This piece carries one rotor of a large drone. Its inner end stands against a shoulder in a slit socket, 40.1 mm in bore and 75 mm deep, which pinches it; 52 mm from that shoulder an M3 screw enters radially to stop it turning. Its outer end lies 388 mm from the shoulder and takes a motor clamp made for 40 mm round tube. The rotor lifts with up to 255 N at the outer end, where the piece may bend no more than 2 mm. Two 6 mm power leads and a signal lead must run protected from the motor to the socket. It works outdoors, crews replace it after crashes, and 800 are needed a year.

Both neighbours grip a 40 mm round, and the leads want a hollow: the piece is a plain tube. Roll-wrapped carbon-epoxy, listed as phenolic laminate, gives the stiffness at low mass. It is stock, so making it means sawing to 388 mm and drilling one hole in a jig, and a crew can carry spares.

The wall is 1.5 mm. At the socket's mouth the moment is 255 N × 313 mm = 80 N m, which gives 47 MPa on a section modulus of 1,683 mm³, against 600 MPa for the tube. With E = 70 GPa the end rises 1.1 mm. The 37 mm bore has ample room for the leads.

The hole for the M3 screw is 3.1 mm, a close fit that keeps the arm from turning. It goes through one wall only, 52 mm from the inner end, where the socket surrounds the tube. The outer end stays plain for the clamp.

CAD program (CadQuery, mm):

```python
"""Arm tube."""

import cadquery as cq

SPAN = 1450
ARM_D, ARM_WALL = 40, 1.5  # the bare end takes the 40 mm tube clamp of a propulsion unit
SEAM = 319  # from the drone's middle to the socket's inner face; TUBE_SEAT (the shoulder) and KEY_X (the M3 screw) count outward from here
TUBE_SEAT = 18
KEY_X = 70
KEY_HOLE = 3.1
TUBE_L = SPAN / 2 - SEAM - TUBE_SEAT


def tube(d, wall, length):
    return cq.Workplane("XY").circle(d / 2).circle(d / 2 - wall).extrude(length)


key_hole = (
    cq.Workplane("YZ", origin=(-ARM_D / 2, 0, KEY_X - TUBE_SEAT))
    .circle(KEY_HOLE / 2)
    .extrude(ARM_D / 2)
)

arm = tube(ARM_D, ARM_WALL, TUBE_L).cut(key_hole)

result = arm
```
